- Holds the encoder's circuit board over a turning code disc in a servo motor, at about 90 °C.
- Datum: floor of a round well in the rear bracket, on the shaft's axis. Millimetres.
- Well: 45.1 across, 1 deep; a hole 2.1 across and 2 deep at (20, 0) sets the angle.
- Board: 45 across, underside at 11.75; peg holes of 2.1 at (±20, 0).
- Three M2.5 screws pass through the board into the bracket, at radius 19.2 and 30°, 150° and 270°.
- Code disc: 26 across, from 8.1 to 9.1.
- Bearing retainer: lobes to radius 20.5 at 90°, 210° and 330°, with screw heads to 4.35; midway between the lobes it stays within 15.8.
- The reading chip allows 0.5 of error in height and 0.4 sideways.
- 60,000 a year.

Board and disc must keep their distance without shims, hot or cold. PPS with 40% glass is stiff and stable: over 11.75 mm, 70 K of warming moves the board by about 0.02 mm, against the 0.5 allowed. One moulding does all the locating.

A ring of 45.0 fits the well with 0.1 of play, and a peg below it sets the angle. The ring is 1.5 thick and 6 high, and passes outside the retainer's lobes. Two posts carry pegs for the board.

Three columns, 5.6 across, stand round the screws, so the clamping force goes straight down into the bracket. They reach in to radius 16.4, which leaves 3.4 mm beside the disc. Above the ring the sides are open, and the reading gap can be seen. Walls, posts and screw holes are drafted, and the mould parts at the underside.

The part in build123d (millimetres):

```python
"""Encoder frame. A ring that the well centres, with three columns and two posts; between them the reading gap lies open to view."""

import math
from build123d import *

DRAFT = 1
FRONT_L = 17.3
BODY_L = 59.7
REAR_L = 7.3
BODY_Z = FRONT_L
REAR_Z = BODY_Z + BODY_L
COVER_Z = REAR_Z + REAR_L
M25_CLEAR = 2.9
DECK_H = 3.6
WELL_D = 45.1
WELL_DEPTH = 1
DECK_LEAD = 0.3
WELL_Z = COVER_Z + DECK_H - WELL_DEPTH
DISC_T = 1
DISC_Z = 95
DETECTOR, READ_GAP = (5, 5, 0.9), 1.75  # it reads by reflection, within 0.5 of that gap and 0.4 of its place: nothing is shimmed
BOARD_Z = DISC_Z + DISC_T + READ_GAP + DETECTOR[2]
STAND_PLAY, STAND_WALL, STAND_RING_H, STAND_H, COLUMN_D, COLUMN_AT = 0.1, 1.5, 6, BOARD_Z - WELL_Z, 5.6, 19.2
STAND_ANGLES = (30, 150, 270)
POST_D, POST_AT, LOCATOR_D, LOCATOR_L = 3.6, 20, 2, 1.5  # two pegs locate the board, and a third clocks the frame in the well


def turned(x, y, degrees):
    """The point (x, y) turned about the origin."""
    c, s = math.cos(math.radians(degrees)), math.sin(math.radians(degrees))
    return (x * c - y * s, x * s + y * c)


STAND_SCREWS = [turned(COLUMN_AT, 0, a) for a in STAND_ANGLES]
POSTS = [(POST_AT, 0), (-POST_AT, 0)]
UP = (Align.CENTER, Align.CENTER, Align.MIN)

with BuildPart() as stand:
    with BuildSketch():
        Circle((WELL_D - STAND_PLAY) / 2)
    extrude(amount=STAND_RING_H, taper=DRAFT)
    with BuildSketch(Plane.XY.offset(STAND_RING_H)):
        Circle((WELL_D - STAND_PLAY) / 2 - STAND_WALL)
    extrude(amount=-STAND_RING_H, taper=DRAFT, mode=Mode.SUBTRACT)
    with BuildSketch():
        with Locations(*STAND_SCREWS):
            Circle(COLUMN_D / 2)
        with Locations(*POSTS):
            Circle(POST_D / 2)
    extrude(amount=STAND_H, taper=DRAFT)
    with BuildSketch(Plane.XY.offset(STAND_H)):
        with Locations(*STAND_SCREWS):
            Circle(M25_CLEAR / 2)
    extrude(amount=-STAND_H, taper=DRAFT * 0.6, mode=Mode.SUBTRACT)
    with Locations(*[(x, y, STAND_H) for x, y in POSTS], (*POSTS[0], -LOCATOR_L)):
        Cylinder(LOCATOR_D / 2, LOCATOR_L, align=UP)
    levels = stand.edges().filter_by(GeomType.CIRCLE).group_by(Axis.Z)
    chamfer(levels[0] + levels[-1], DECK_LEAD)

result = stand.part
```
